Inside a drone's outrunner motor, this fixed part holds the wound stator and the two 6001 bearings (12 × 28 × 8 mm) of the rotor's shaft. All heights count from the top of the plate it stands on, which has a 44 mm centring hole and four M4 screws coming up on a 29 mm radius at ±45° and ±112°: the bearings lie at 8 to 16 and 38 to 46 mm, the stator, 38 mm in bore, at 13 to 35, and the turning bell's ceiling at 46.5. Three motor leads in 7 mm bushes pass down on a 30 mm radius at 146°, 180° and 214°; the rotor lifts 200 N, reacts with 8 N m and tilts with up to 18 N m, and we need 400 a year.

Everything here is round and must share one axis, so I turn it from 6061-T6 bar and then drill and tap it in a jig.

A 70 mm flange, 5 mm thick, takes the screws and the lead bushes. A 43.9 mm pilot, 2 mm deep, centres it in the plate. The stator slides onto a 37.94 mm seat down to a 42 mm shoulder and is bonded there. The reaction of 8 N m shears that bond by only 0.16 MPa over 38 × 22 mm.

The bearings go in from opposite ends, against shoulders left by a 24.5 mm bore between them. With 30 mm between their centres, 18 N m becomes 600 N on each. The neck round the upper bearing is 33 mm across, which leaves a 2.5 mm wall and lets the stator pass over it. It ends at 45.5 mm, 1 mm below the bell.

The part in OpenSCAD (millimetres):

```openscad
// Stator carrier. The top of the plate it stands on lies at z = 58 (LID_TOP).

$fn = 96;
eps = 0.01;

function circle_of(radius, angles) = [for (a = angles) radius * [cos(a), sin(a)]];

LID_TOP = 58;
LID_PILOT = 2;
LID_PLAY = 0.1;
LID_HOLE = 44;
CARRIER_SCREWS = circle_of(29, [45, 112, -112, -45]);
PHASE_LEADS = circle_of(30, [146, 180, 214]);
PHASE_HOLE = 7;
CARRIER_D = 70;
CARRIER_FLANGE = 63;
CARRIER_SHOULDER = 42;
CARRIER_NECK = 33;
CARRIER_TOP = 103.5;
CARRIER_BORE = 24.5;
CARRIER_RELIEF = 30;
BEARING_D = 28;
BEARING_W = 8;
BEARING_Z = [66, 96];
BEARING_SEAT = BEARING_D - 0.02;
STATOR_BORE = 38;
STATOR_FROM = 71;
STATOR_TO = 93;

// A round piece from its half section (diameter, z).
module about_z(rows) {
    rotate_extrude()
        polygon([for (row = rows) [row[0] / 2, row[1]]]);
}

CARRIER_OUTSIDE = [
    [CARRIER_NECK - 1, CARRIER_TOP],
    [CARRIER_NECK, CARRIER_TOP - 0.5],
    [CARRIER_NECK, STATOR_TO + 1],
    [STATOR_BORE - 2, STATOR_TO + 1],
    [STATOR_BORE - 0.06, STATOR_TO],
    [STATOR_BORE - 0.06, STATOR_FROM],
    [CARRIER_SHOULDER, STATOR_FROM],
    [CARRIER_SHOULDER, CARRIER_FLANGE],
    [CARRIER_D - 1, CARRIER_FLANGE],
    [CARRIER_D, CARRIER_FLANGE - 0.5],
    [CARRIER_D, LID_TOP]
];
CARRIER_FOOT = LID_TOP - LID_PILOT;
CARRIER_PILOT = [
    [LID_HOLE - LID_PLAY, LID_TOP],
    [LID_HOLE - LID_PLAY, CARRIER_FOOT + 0.5],
    [LID_HOLE - LID_PLAY - 1, CARRIER_FOOT]
];
CARRIER_LOWER = [
    [CARRIER_RELIEF, CARRIER_FOOT],
    [CARRIER_RELIEF, BEARING_Z[0] - 1],
    [BEARING_SEAT, BEARING_Z[0]],
    [BEARING_SEAT, BEARING_Z[0] + BEARING_W],
    [CARRIER_BORE, BEARING_Z[0] + BEARING_W]
];
CARRIER_UPPER = [
    [CARRIER_BORE, BEARING_Z[1]],
    [BEARING_SEAT, BEARING_Z[1]],
    [BEARING_SEAT, CARRIER_TOP - 0.5],
    [BEARING_D + 1, CARRIER_TOP]
];

module flange_holes(places, d) {
    for (place = places)
        translate([place[0], place[1], LID_TOP - eps])
            cylinder(d = d, h = CARRIER_FLANGE - LID_TOP + 2 * eps);
}

module carrier() {
    difference() {
        about_z(concat(CARRIER_OUTSIDE, CARRIER_PILOT, CARRIER_LOWER, CARRIER_UPPER));
        flange_holes(CARRIER_SCREWS, 4);
        flange_holes(PHASE_LEADS, PHASE_HOLE);
    }
}

carrier();
```
